Please design the cover that closes a small servo from below and carries its circuit board; 60,000 a year. Measure from the centre of its underside, z up, x toward the lead.

The metal case above is 40 × 20 mm, R1.2, and starts at z = 7. It has a recess 38.6 × 18.6, R1.6, 1.4 deep, to locate this part. Four pan-head screws, 1.7 × 30 with heads 3.2 × 1.3, come from below at (±17.6, ±7.6). Their pilot holes run from z = 24.2 to 35, and the heads must not stand out.

The motor's can, 17 mm across on x = -9.9, ends at z = 3.6; its two solder tabs, at y = ±6, stand on short feet and reach down through the board to z = 1.6. The board is 35.8 × 15.8 × 0.6 with notched corners; its underside lies at z = 2.3 and has components. The motor holds one end; the end toward the lead is pushed down by rubber and needs support.

The lead's rubber neck, 6.4 × 4.0, leaves at z = 5.2 through the +x end. Its inner block starts at x = 18.3. Expect dust and knocks.

A shallow tray with this much detail, at 60,000 a year, is an injection moulding; PA6-GF30 keeps it stiff with a 0.9 mm floor and 1.7 mm walls.

A lip of 38.4 × 18.4 mm rises 1.2 mm into the case with 0.1 mm a side. It stops short of the screws and the motor. The side walls are hollowed to 8.75 mm radius round the motor, because the straight wall would touch the can.

Four ledges, 1.2 mm square, rise 1.4 mm from the floor and carry the board's free end, with room for components between them. The neck's notch is 6 mm wide and starts at z = 3.4. It squeezes the rubber by 0.4 mm, and it is open at the top so that the core can form it and the lead can be laid in.

Screw heads sit in 3.4 mm pockets on seats at z = 1.6, which keeps them 0.3 mm above the base. The corners are stepped back 0.7 mm round each pocket. The step's inner corner is R2, so it doesn't thin the floor.

CAD program (CadQuery, mm):

```python
"""Bottom cover."""

import math
import cadquery as cq

CASE_L, CASE_W, CASE_R = 40, 20, 1.2
BOTTOM_H, MIDDLE_H = 7, 19.7
DRAFT, WALL_DRAFT, SHUT_OFF = 1, 0.6, 5  # degrees: lip, ledges and notch; walls; collars round the screw heads
SCREW_X = 17.6
SCREW_Y = 7.6
SCREW_HOLE = 2.1
SCREW_PLACES = [(i * SCREW_X, j * SCREW_Y) for i in (-1, 1) for j in (-1, 1)]
# module and teeth of two pairs of the servo's gears, which set the motor's place
MOTOR_PINION, WHEEL_1 = (0.3, 10), (0.3, 49)
PINION_3, OUTPUT_GEAR = (0.5, 11), (0.5, 34)


def centres(pinion, wheel):
    module, pinion_teeth = pinion
    _, wheel_teeth = wheel
    return module * (pinion_teeth + wheel_teeth) / 2


OUTPUT_X = 10.2
AXLE_X = OUTPUT_X - centres(PINION_3, OUTPUT_GEAR)  # the gear axle between output shaft and motor
MOTOR_X = AXLE_X - centres(MOTOR_PINION, WHEEL_1)
MOTOR_D = 17
MOTOR_L = 19
TAB_FOOT_H = 0.7
RIM = 0.7
RECESS_R = 1.6
TOP_RECESS = 4.1
SPIGOT_PLAY = 0.1
SPIGOT_L, SPIGOT_W = CASE_L - 2 * (RIM + SPIGOT_PLAY), CASE_W - 2 * (RIM + SPIGOT_PLAY)
GAP = 0.3
DECK_Z = BOTTOM_H + MIDDLE_H - TOP_RECESS
FLOOR, BOTTOM_WALL, LIP_H, HEAD_SEAT, HEAD_HOLE, PILLAR_R = 0.9, 1.7, 1.2, 1.6, 3.4, 2.1
FOOT_R, CORNER_RELIEF, CORNER_STEP, COLLAR_D, COLLAR_STEP = 0.3, 4.4, 0.7, 4.4, 0.1
CORNER_RELIEF_R = 2  # the step's inner corner is rounded about the screw, so that it stays under the pillar and out of the floor
BOARD_T = 0.6
BOARD_Z = DECK_Z - MOTOR_L - TAB_FOOT_H - BOARD_T  # it lies under the feet of the motor's tabs, clear of can and boss
LEDGES, LEDGE_W, MOTOR_ROOM, LIP_GAP = [(13, 7.8), (17.7, 3)], 1.2, 0.25, 7
LEAD_Z = 5.2
NECK_W = 6
NECK_H = 3.6
RUBBER_R = 0.8


def level(z, x=0):
    return cq.Workplane("XY", origin=(x, 0, z))


def rounded_rect(length, width, radius):
    return cq.Sketch().rect(length, width).vertices().fillet(radius)


def corner_blocks(reach, radius):
    """A rounded block on each corner of the case that reaches this far in."""
    return (
        cq.Sketch()
        .rarray(CASE_L, CASE_W, 2, 2)
        .rect(2 * reach, 2 * reach)
        .reset()
        .vertices()
        .fillet(radius)
    )


def room_plan(inset):
    """The room inside the cover, between its walls and corner blocks, drawn in by the inset."""
    length = CASE_L - 2 * (BOTTOM_WALL + inset)
    width = CASE_W - 2 * (BOTTOM_WALL + inset)
    block_r = PILLAR_R + inset
    return (
        cq.Sketch()
        .rect(length, width)
        .rarray(length, width, 2, 2)
        .rect(length - 2 * (SCREW_X - block_r), width - 2 * (SCREW_Y - block_r), mode="s")
        .reset()
        .vertices(">X or <X or >Y or <Y")
        .fillet(0.4 - inset)
        .reset()
        .vertices(cq.selectors.BoxSelector((-SCREW_X, -SCREW_Y, -1), (SCREW_X, SCREW_Y, 1)))
        .fillet(block_r)
    )


def relief_notch():
    """The notch for the strain relief's neck, cut along the lead; open at the top."""
    foot, top = LEAD_Z - NECK_H / 2, BOTTOM_H + LIP_H
    lean = (top - foot) * math.tan(math.radians(DRAFT))
    return (
        cq.Workplane("YZ", origin=(CASE_L / 2, 0, 0))
        .polyline([(-NECK_W / 2, foot), (NECK_W / 2, foot), (NECK_W / 2 + lean, top), (-NECK_W / 2 - lean, top)])
        .close()
        .extrude(-2 * BOTTOM_WALL)
        .edges("|X and <Z")
        .fillet(RUBBER_R)
    )


top = BOTTOM_H + LIP_H
room_lean = (top - FLOOR) * math.tan(math.radians(WALL_DRAFT))
room = (
    level(FLOOR)
    .placeSketch(room_plan(room_lean), room_plan(0).moved(cq.Location((0, 0, top - FLOOR))))
    .loft(ruled=True)
    .faces("<Z")
    .edges()
    .fillet(FOOT_R)
)

cover = (
    level(BOTTOM_H)
    .placeSketch(rounded_rect(CASE_L, CASE_W, CASE_R))
    .extrude(-BOTTOM_H, taper=WALL_DRAFT)
    .faces("<Z")
    .edges()
    .fillet(FOOT_R)
)

# Each corner is stepped back, with a collar round the screw's head
cover = cover.cut(level(0).placeSketch(corner_blocks(CORNER_RELIEF, CORNER_RELIEF_R)).extrude(CORNER_STEP))
cover = cover.union(
    level(CORNER_STEP)
    .pushPoints(SCREW_PLACES)
    .circle(COLLAR_D / 2)
    .extrude(COLLAR_STEP - CORNER_STEP, taper=SHUT_OFF)
)

# lip into the middle case
lip = level(BOTTOM_H).placeSketch(rounded_rect(SPIGOT_L, SPIGOT_W, RECESS_R)).extrude(LIP_H, taper=DRAFT)
# the lip stops short of the screws and the motor
lip = (
    lip.cut(level(BOTTOM_H).placeSketch(corner_blocks(2 * (PILLAR_R + GAP), PILLAR_R + GAP)).extrude(LIP_H))
    .cut(level(BOTTOM_H, MOTOR_X).rect(LIP_GAP, CASE_W).extrude(LIP_H))
    .cut(level(BOTTOM_H, MOTOR_X).rect(CASE_W, LIP_GAP).extrude(LIP_H))
)
cover = cover.union(lip).cut(room)

# the walls are hollowed for the motor
cover = cover.cut(
    level(BOARD_Z + BOARD_T, MOTOR_X).circle(MOTOR_D / 2 + MOTOR_ROOM).extrude(top, taper=-WALL_DRAFT)
)

# ledges that carry the board's free end
cover = cover.union(
    level(FLOOR)
    .pushPoints([(x, side * y) for x, y in LEDGES for side in (-1, 1)])
    .rect(LEDGE_W, LEDGE_W)
    .extrude(BOARD_Z - FLOOR, taper=DRAFT)
)
cover = cover.cut(relief_notch())

screw_hole = cq.Solid.makeCone(SCREW_HOLE / 2 - 0.08, SCREW_HOLE / 2 + 0.08, top)
cover = cover.cut(level(0).pushPoints(SCREW_PLACES).circle(HEAD_HOLE / 2).extrude(HEAD_SEAT))
cover = cover.cut(level(0).pushPoints(SCREW_PLACES).eachpoint(lambda place: screw_hole.moved(place)))

result = cover
```
